One of two levers that lift a corkscrew's shaft. Origin at its pivot; x runs toward the bottle, y away from the shaft. Positions are for the lever 11.1° open.
- Shaft axis at y = -17.8: rings 10.6 mm across on a 5.2 mm core, spaced 6.28 mm, flanks 14.5°, 3 mm wide at 4.05 mm from the axis. One ring is centred at x = 0.
- Pivot rivet 3.9 mm, between plastic cheeks 6.2 mm apart there and 6.05 mm apart 9 mm nearer the shaft. The slot clears a 15.6 mm radius.
- It swings from 11.1° further in to 97.9° further out. Shut, it must stop on the tapered barrel, which is 19.9 mm in radius at x = 79.
- Shut, it stays within x = 98 and y = 22.
- A hard cork loads each mesh with 200 N, the proof load with 300 N. The hand, 80 mm out, may give 50 N.
- 2,000 corks; bright finish.
- 400,000 a year, half for each side of the tool.

The rings put the pitch line 17.8 - 4.05 = 13.75 mm from the pivot, so the hand gives 200 × 13.75/80 = 34 N before friction.

I die cast the lever flat in zinc, with its teeth, and chrome it. Both faces are alike, so one casting turned over serves both sides. Seven teeth, 26.2 degrees apart, cover the swing. They reach 15 mm radius and clear the shaft's core by 0.2 mm. With 0.35 mm of backlash they can stay as cast.

The hub has a raised ring on each face, 5.7 mm over both, which keeps the polished 5.2 mm blade off the cheeks.

The blade is narrowest, about 5.7 mm, some 40 mm out. With the scoop taken off, 34 N × 39 mm on 22 mm³ is 60 MPa, under a third of the zinc's yield strength of some 210 MPa. Its fatigue strength, some 48 MPa, is for 500 million bends; 2,000 corks give only a few thousand, so fatigue does not govern. The scoop is kept shallow there to hold that margin. The inner edge curves so that only its far end meets the barrel, and a squeeze there does not bend the waist.

CAD program (FreeCAD, mm):

```python
"""Wing."""

import FreeCAD as App
import Part
from FreeCAD import Vector
from math import acos, cos, pi, radians, sin, tan

DRAFT = 1
PIVOT_Y = 17.8
PIVOT_D = 4
MODULE, PITCH_R, PRESSURE_ANGLE = 2, 13.75, 14.5
PITCH = pi * MODULE
BASE_R = PITCH_R * cos(radians(PRESSURE_ANGLE))
TIP_R, ROOT_R, ROOT_FILLET, TOOTH_EDGE_R = 15, 11.9, 0.6, 0.2
TEETH, BACKLASH = 7, 0.35
RING_W = 3
WING_T, WING_CORNER_R, WING_EDGE_R = 5.2, 0.6, 0.4
HUB_T, HUB_D, HUB_RIM = 5.7, 18, 2
WING_BACK, WING_TIP = [(-4.5, 10.5), (17, 8.3), (40, 12.8)], (83, 35)
WING_HEEL = (-3, -8)
WING_BELLY = [(77, 17.2), (52, 10.8), (23, -0.1)]  # shut, its far end lies on the barrel, so a squeeze spares the waist
SECTOR_FROM, SECTOR_ARC = 107, 235  # the toothed part of the hub
CREASE = [(25, -4), (30, 2.5), (37, 8.6), (48, 13.5), (60, 19.2), (71, 25.4), (86, 35.8)]
SCOOP = [(0, 0.1, 0), (0.4, -0.1, 0.15), (3.5, 0, 0.5)]  # sections: in from the crease, above the face, fall toward the tip in degrees; shallow at the waist, which bears the bending
FEED = radians(PITCH_R)  # rack travel for one degree of the wings


def polar(radius, degrees):
    """The point at that radius and angle."""
    return radius * cos(radians(degrees)), radius * sin(radians(degrees))


def flank(radius, axis, side):
    """The point at that radius on a flank (side -1 or 1) of the tooth that points along axis; involute, and radial below the base circle."""
    involute = lambda a: tan(a) - a
    half = (PITCH - RING_W - BACKLASH) / (2 * PITCH_R)
    angle = half + involute(radians(PRESSURE_ANGLE)) - involute(acos(BASE_R / max(radius, BASE_R)))
    angle = radians(axis) + side * angle
    return radius * cos(angle), radius * sin(angle)


def closed_wire(start, steps):
    """The closed wire from start along steps: [end] is a line, [middle, end] an arc."""
    edges, here = [], start
    for step in steps + [[start]]:
        points = [Vector(*point) for point in [here] + step]
        curve = Part.Arc(*points) if len(points) == 3 else Part.LineSegment(*points)
        edges.append(curve.toShape())
        here = step[-1]
    return Part.Wire(edges)


def drafted(core, corner_r, angle):
    """The upper half of a plate: the core outline grown by corner_r, with drafted sides."""
    top_r = corner_r - WING_T / 2 * tan(radians(angle))
    bottom = core.makeOffset2D(corner_r).Wires[0]
    top = core.makeOffset2D(top_r).Wires[0].translated(Vector(0, 0, WING_T / 2))
    return Part.makeLoft([bottom, top], True, True)


def wing_sector():
    """The upper half of the toothed sector; a gap faces the rack."""
    step = PITCH / FEED
    steps = []
    for i in reversed(range(TEETH)):
        axis = -90 + step / 2 - i * step
        steps += [
            [polar(ROOT_R, axis - step / 2), flank(ROOT_R, axis, -1)],
            [flank(BASE_R, axis, -1)],
            [flank(PITCH_R, axis, -1), flank(TIP_R, axis, -1)],
            [polar(TIP_R, axis), flank(TIP_R, axis, 1)],
            [flank(PITCH_R, axis, 1), flank(BASE_R, axis, 1)],
            [flank(ROOT_R, axis, 1)],
        ]
    steps.append([polar(ROOT_R, axis + step / 2), polar(ROOT_R, SECTOR_FROM + SECTOR_ARC)])
    outline = closed_wire(polar(ROOT_R, SECTOR_FROM), steps)
    core = outline.makeOffset2D(ROOT_FILLET).Wires[0].makeOffset2D(-ROOT_FILLET - TOOTH_EDGE_R).Wires[0]
    return drafted(core, TOOTH_EDGE_R, DRAFT)


hole_d = PIVOT_D

sector = wing_sector()

# the arc to the tip leaves the back tangentially
back = Part.Arc(*[Vector(*point) for point in WING_BACK]).toShape()
chord = Vector(*WING_TIP) - Vector(*WING_BACK[-1])
toward = back.tangentAt(back.LastParameter) + chord * (1 / chord.Length)
tip_middle = Vector(*WING_BACK[-1]) + toward * (chord.Length**2 / 2 / toward.dot(chord))

blade = closed_wire(
    WING_BACK[0],
    [
        WING_BACK[1:],
        [(tip_middle.x, tip_middle.y), WING_TIP],
        [WING_BELLY[0]],
        WING_BELLY[1:],
        [WING_HEEL],
    ],
).makeOffset2D(-WING_CORNER_R).Wires[0]
wing = drafted(blade, WING_CORNER_R, 2 * DRAFT)
top_face = max(wing.Faces, key=lambda face: face.CenterOfMass.z)
wing = wing.makeFillet(WING_EDGE_R, top_face.Edges)
wing = wing.fuse(sector)

sections = []
for inward, above, fall in SCOOP:
    plane = App.Placement(Vector(0, 0, WING_T / 2 + above), App.Rotation(Vector(0, 1, 0), fall))
    crease = [plane.multVec(Vector(x, y - inward, 0)) for x, y in CREASE]
    corner = plane.multVec(Vector(CREASE[-1][0], -PIVOT_Y, 0))
    spline = Part.BSplineCurve()
    spline.interpolate(crease)
    sections.append(
        Part.Wire(
            [
                spline.toShape(),
                Part.LineSegment(crease[-1], corner).toShape(),
                Part.LineSegment(corner, crease[0]).toShape(),
            ]
        )
    )
wing = wing.cut(Part.makeLoft(sections, True, False, False, 8))

rim_h = (HUB_T - WING_T) / 2
rim_base = Vector(0, 0, WING_T / 2)
rim = Part.makeCylinder(HUB_D / 2, rim_h, rim_base).cut(
    Part.makeCylinder(HUB_D / 2 - HUB_RIM, rim_h, rim_base)
)
wing = wing.fuse(rim).removeSplitter()
wing = wing.fuse(wing.mirror(Vector(0, 0, 0), Vector(0, 0, 1)))
wing = wing.cut(Part.makeCylinder(hole_d / 2, 2 * HUB_T, Vector(0, 0, -HUB_T)))

result = wing.removeSplitter()
Part.show(result)
```
